Along the left of a crawler's deck, a rail ties together the blocks that carry its scissor lift and closes the slot in which the lift's foot slides. In x forward from the middle axle and z up from the deck, the blocks have M3 threads at (−90, 5), (−80, 5), (−52, 15) and (69, 10), an M4 thread for the lower link pivot at (−41, 7) and an M5 thread at (149, 7). Their outer faces are flush, except that the M5 thread begins 4 mm further in, in the front bar behind the foot's guide. The slot is 6.2 mm high, with its end centres at x = 87 and 139, z = 7. A link sweeps past 3.5 mm outside the blocks' faces, and the platform comes down to z = 26. The lift's middle pivot, an 11 mm post that crosses above the rail at x = 45, comes down to z = 16.5. A snatch puts up to 210 N on the pivot. It gets wet and dirty, and we build 150 a year.

A flat plate does the whole job: 3 mm stainless 304, laser-cut, then drilled and countersunk. It leaves 0.5 mm to the passing link. The link's edge stays 3.6 mm or more from the four M3 heads, so they need not be sunk for its sake; they are sunk flush because their cones centre the rail on the blocks. The M5 hole lies ahead of the link's end, where a raised head may stand.

The rail runs from x = −96 to 155 in one piece, so it holds tail, pivot, guide and front bar in line. Its top edge rises to 20 mm round the high screw at x = −52, and stays above the slot over the foot's whole travel. Everywhere it stays below the platform's 26 mm. Under the middle pivot's post it is only 14.7 mm high, which leaves 1.8 mm.

The pivot's hole is 4.5 mm. There the rail is clamped between pivot and block. Even if the screw bore on the hole's edge, 210 N / (3 × 4 mm) would be only 18 MPa.

The model, in OpenSCAD:

```openscad
// Left rail: x is forward from the middle axle, -y is up from the deck, z is outward from the blocks' faces.

$fn = 96;
eps = 0.01;

CLEARANCE = [[3, 3.4], [4, 4.5], [5, 5.5]];
SUNK_HEAD = 2.24;  // ISO 10642, times the thread
PLATE_T = 3;
RAIL_REAR = -96;
RAIL_FRONT = 155;
// x, y, corner radius
RAIL = [[RAIL_REAR, 0], [RAIL_FRONT, 0], [RAIL_FRONT, 16, 2], [100, 22, 30], [56, 15, 10], [20, 14, 10], [-12, 8, 10],
        [-32, 13, 3], [-44, 14, 2], [-46, 20, 2], [-57, 20, 5], [-73, 10, 5], [RAIL_REAR, 10, 1]];
RAIL_SCREWS = [[-90, 5], [-80, 5]];
ELBOW_SCREW = [-52, 15];
GUIDE_SCREW = [69, 10];
BAR_SCREW = [149, 7];
FOOT_Z = 7;
BASE_PIVOT_X = -41;
ARC_STEPS = 16;

function xy(row) = [row[0], row[1]];
function unit(v) = v / norm(v);

// Points of the arc that rounds corner p between its neighbours a and b
function arc(a, p, b, r) =
    let (
        u = unit(a - p),
        v = unit(b - p),
        bisector = unit(u + v),
        half = acos(u * v) / 2,
        centre = p + bisector * r / sin(half),
        middle = atan2(-bisector[1], -bisector[0]),
        swing = sign(cross(u, v)) * (90 - half)
    )
    [for (i = [0 : ARC_STEPS])
        let (angle = middle + swing * (1 - 2 * i / ARC_STEPS))
        centre + r * [cos(angle), sin(angle)]];

module outline(rows) {
    n = len(rows);
    polygon([
        for (i = [0 : n - 1])
            let (p = xy(rows[i]))
            each len(rows[i]) > 2
                ? arc(xy(rows[(i + n - 1) % n]), p, xy(rows[(i + 1) % n]), rows[i][2])
                : [p]
    ]);
}

module drilled(places, d) {
    for (p = places)
        translate([p[0], p[1], -eps])
            cylinder(d = d, h = PLATE_T + 2 * eps);
}

module coned(places, d, mouth) {
    depth = (mouth - d) / 2;
    for (p = places)
        translate([p[0], p[1], PLATE_T - depth])
            cylinder(r1 = d / 2, r2 = mouth / 2 + eps, h = depth + eps);
}

module countersunk(places, m) {
    drilled(places, lookup(m, CLEARANCE));
    coned(places, lookup(m, CLEARANCE), SUNK_HEAD * m);
}

module right_rail() {
    difference() {
        linear_extrude(PLATE_T) outline(RAIL);
        countersunk(concat(RAIL_SCREWS, [ELBOW_SCREW, GUIDE_SCREW]), 3);
        drilled([[BASE_PIVOT_X, FOOT_Z]], lookup(4, CLEARANCE));
        drilled([BAR_SCREW], lookup(5, CLEARANCE));
    }
}

mirror([0, 1, 0]) right_rail();
```
